- Driven wheel in a toy dog's paw. It carries a soft tyre and must slip against its gear when a child turns it by hand.
- Datum: middle of the tyre on the axle, z toward the gear. Axle: fixed steel tube, 3.5 mm.
- Tyre: 3.8 mm wide, 18.1 mm bore unstretched, six 1.5 mm grooves across the bore.
- Gear: a cup 9.3 mm across, from z = -0.6 to 3.2, with 12 notches 0.37 mm deep whose flanks rise at 50 degrees. It is hollow, 6.15 mm across up to z = 1.48.
- Case boss: 6.4 mm across, face at z = -3.4.
- Another gear's teeth pass from z = 3.2, reaching within 7 mm of the axle; the tyre must not touch them.
- Drive: 0.028 N m at most, without slip. Slip below 0.07 N m.
- 200,000 a year.

A separate slip clutch would need room that the paw hasn't got, so the wheel is its own clutch. Acetal is springy and slides well, and it serves for bearing, rim and springs in one moulding.

Three straight arms, 0.85 mm thick and 3.8 mm wide, reach in from the rim, each with a nose in one of the cup's notches. With about 6 mm free, lifting a nose by 0.35 mm takes 3 x 2700 x 0.19 x 0.35 / 6³ = 2.5 N. Three of them on 50 degree flanks at 4.5 mm slip at 0.04 N m without friction and near 0.06 with it. That lies between the motor's torque and the limit, but needs a test.

Three spokes carry the rim from a 6 mm hub, and lie below the cup. The 18.6 mm rim stretches the tyre slightly, and six ribs drive it. A flange 0.6 mm thick keeps the tyre from creeping toward the passing teeth, and itself clears them by 0.7 mm.

CAD program (FreeCAD, mm):

```python
"""Wheel. It runs on the axle beside its gear; the flange keeps the tyre off the idler."""

import math
import FreeCAD as App
import Part
from FreeCAD import Vector

WHEEL_D = 23
PIN_DRAFT = 0.6


def rod(x, y, z0, z1, d):
    return Part.makeCylinder(d / 2, abs(z1 - z0), Vector(x, y, min(z0, z1)))


def post(x, y, z0, z1, d, draft=PIN_DRAFT):
    """A round post of diameter d at z0, which widens toward z1."""
    height = abs(z1 - z0)
    return Part.makeCone(d / 2, d / 2 + height * math.tan(math.radians(draft)), height, Vector(x, y, z0), Vector(0, 0, z1 - z0))


def block(x0, x1, y0, y1, z0, z1):
    return Part.makeBox(abs(x1 - x0), abs(y1 - y0), abs(z1 - z0), Vector(min(x0, x1), min(y0, y1), min(z0, z1)))


def polygon(points):
    """A face with the given corners."""
    return Part.Face(Part.makePolygon(points + points[:1]))


def prism(points, z0, z1):
    return polygon([Vector(x, y, z0) for x, y in points]).extrude(Vector(0, 0, z1 - z0))


def ring(points):
    """An outline of (radius, z) points, turned about the Z axis."""
    return polygon([Vector(r, 0, z) for r, z in points]).revolve(Vector(0, 0, 0), Vector(0, 0, 1), 360)


def turned(shape, angle):
    """A copy of the shape, turned about the Z axis."""
    return shape.rotated(Vector(0, 0, 0), Vector(0, 0, 1), angle)


def both_sides(points):
    """An outline from the half of it that lies at +y."""
    return points + [(x, -y) for x, y in reversed(points) if y]


def lead_in(x, y, z, way, d, size=0.3):
    """The chamfer at the mouth z of a hole that runs on in direction way."""
    return post(x, y, z + way * size, z - way * 0.1, d, 45)


AXLE_D = 3.5
GEAR_FEET = (-1.5, -2.3, -3.3)
TYRE_W, RIM_D, RIM_KEYS, KEY_D, RIM_FLANGE = 3.8, WHEEL_D - 4.4, 6, 1.4, 0.6
WHEEL_HUB_D, WHEEL_HUB_END, WHEEL_BORE, SPOKE_TOP = 6, 1.45, AXLE_D + 0.1, -0.8
PAWLS = 3
PAWL_T = 0.85
STAR_R = 4.65
PAWL_LIFT = 0.35
NOTCH_FLANK = 50


def rim_keys():
    """Ribs across the rim, which drive the tyre."""
    # starting on -x keeps the seam of each post inside the rim
    key = post(0.1 - RIM_D / 2, 0, -TYRE_W / 2 + 0.4, TYRE_W / 2, KEY_D)
    return [turned(key, 360 * k / RIM_KEYS) for k in range(RIM_KEYS)]


def detent(play, z0, z1):
    """A pawl's nose, on +x; with play, a notch for it."""
    tip, top, run = STAR_R - PAWL_LIFT - play, 0.15 + play, (PAWL_LIFT + 0.2) / math.tan(math.radians(NOTCH_FLANK))
    return prism(both_sides([(tip, top), (STAR_R + 0.2, top + run)]), z0, z1)


rim, half, hub, arm = RIM_D / 2, TYRE_W / 2, WHEEL_HUB_D / 2, STAR_R + 0.1

wheel = ring([(rim - 1.2, -half), (rim - 0.3, -half), (rim, 0.3 - half), (rim, half), (rim + 0.8, half), (rim + 0.8, half + RIM_FLANGE), (rim - 1.1, half + RIM_FLANGE)])
core = ring([(0, GEAR_FEET[2]), (hub, GEAR_FEET[2]), (hub, WHEEL_HUB_END - 0.3), (hub - 0.3, WHEEL_HUB_END), (0, WHEEL_HUB_END)])
wheel = wheel.multiFuse([core] + rim_keys()).removeSplitter()

pawl = [block(arm, arm + PAWL_T, -0.9, 6.9, -half, half), detent(0, -half, half), turned(block(hub - 0.6, rim - 0.6, -1.2, 1.2, -half, SPOKE_TOP), -42)]  # arm, nose and spoke
wheel = wheel.multiFuse([turned(part, 360 * k / PAWLS) for k in range(PAWLS) for part in pawl]).removeSplitter()

wheel = wheel.cut(rod(0, 0, -6, 6, WHEEL_BORE))
wheel = wheel.cut(lead_in(0, 0, GEAR_FEET[2], 1, WHEEL_BORE))

result = wheel.removeSplitter()
Part.show(result)
```
